Six ultrasonic sensors look out of the sloping plastic base of a robot, and each needs a holder. With 37 robots that makes 222 a year.

The sensor is a plain cylinder, 14 mm across and 26 long, weighing 10 g. It must look level, but the skin leans back by 23°. The skin is 3 mm thick with a 20 mm hole square to it. Datum: the point where the hole's axis meets the outside of the skin. The sensor's axis crosses the hole's axis 2 mm under that point, and its face lies 1.8 mm behind the crossing. Its cable leaves at the rear, so the rear end must stay open.

Nothing may stand proud of the skin, because people brush past. The holder can be put in from inside before the base is closed. Indoors and dry.

Two round shapes cross here at 23°: a plug square to the skin and a sleeve that lies level. Milling that would take two set-ups on a tiny piece. Printed in PA12 powder it needs no tool, and 222 a year nest in a few builds.

The plug is 19.7 mm across, which leaves 0.15 mm all round for adhesive. It starts 0.6 mm under the skin, so nothing stands out, and is 9 mm deep.

The sleeve is 17.5 mm outside with a 14.3 mm bore, so its wall is 1.6 mm. It reaches 18 mm back from the crossing and holds about 16 mm of the sensor. The rest stays free for the cable.

The sleeve leans past the hole's edge, so I let it begin 1 mm behind the skin, and the socket goes in from inside. The thinnest wall, where the slanted bore nears the plug's side, is about 1.3 mm.

Plug and sleeve alone have nothing that stops them at their depth or keeps them from turning. Pushed on until the sleeve meets the skin, the plug would stand 1 - 0.6 = 0.4 mm proud, and if it turns in its hole the sensor no longer looks level. So the socket has a collar, 22 mm across and 1.5 mm thick, which is pressed against the inside of the skin until the adhesive has set. The skin curves inward by about 0.4 mm at the collar's edge, so the collar begins 0.5 mm behind it. Pressed home, the plug still stays at least 0.6 - 0.5 = 0.1 mm under the outside.

A notch 2 mm wide in the collar's lower edge shows the turn. Before bonding, a pencil line is drawn down the inside of the skin from the middle of the hole, square to the base's lower edge, and it must show in the notch. That keeps the turn within asin(1 / 11) = 5°, which swings the sensor 2° sideways and tips it by less than 0.1°.

The bore runs right through, so nothing stops the sensor at its depth either. Pushed about 1 mm too far, its upper edge would reach the outside of the skin. So it is bonded with 1.8 + 26 - 18 = 9.8 mm of it standing out behind the sleeve, measured before the adhesive sets.

The part in CadQuery (millimetres):

```python
"""Eye socket. Sits square in the sloping skin, and holds its sensor level"""

import math
import cadquery as cq

SEAM, GLUE = 1.0, 0.15
SHOE_WALL = 3.0
EYE_TILT = 23
EYE_D, EYE_SENSOR, EYE_SLEEVE = 20, (14, 26), (17.5, 18)  # the socket's hole; diameter and length of the sensor, and of the socket's sleeve
EYE_CROSS = 2
EYE_COLLAR, EYE_NOTCH = (22, 1.5, 0.5), 2  # the collar's diameter, thickness and room for the skin's curve; the notch that shows the turn


level = cq.Vector(0, -math.sin(math.radians(EYE_TILT)), math.cos(math.radians(EYE_TILT)))
crossing = cq.Vector(0, 0, -EYE_CROSS)
sensor_plane = cq.Plane(origin=crossing, xDir=(1, 0, 0), normal=level * -1)
collar_top = -SHOE_WALL - EYE_COLLAR[2]

sleeve = cq.Workplane(sensor_plane).circle(EYE_SLEEVE[0] / 2).extrude(EYE_SLEEVE[1])
above = cq.Workplane("XY", origin=(0, 0, -SHOE_WALL - SEAM)).rect(60, 60).extrude(30)
plug = cq.Workplane("XY", origin=(0, 0, -0.6)).circle(EYE_D / 2 - GLUE).extrude(-9)
collar = cq.Workplane("XY", origin=(0, 0, collar_top)).circle(EYE_COLLAR[0] / 2).extrude(-EYE_COLLAR[1])
bore = cq.Workplane(sensor_plane).workplane(offset=-8).circle(EYE_SENSOR[0] / 2 + GLUE).extrude(30)
notch = (
    cq.Workplane("XY", origin=(0, -EYE_COLLAR[0] / 2, collar_top))
    .circle(EYE_NOTCH / 2)
    .extrude(-EYE_COLLAR[1])
)  # points straight down the skin

result = sleeve.cut(above).union(plug).union(collar).cut(bore).cut(notch)
```
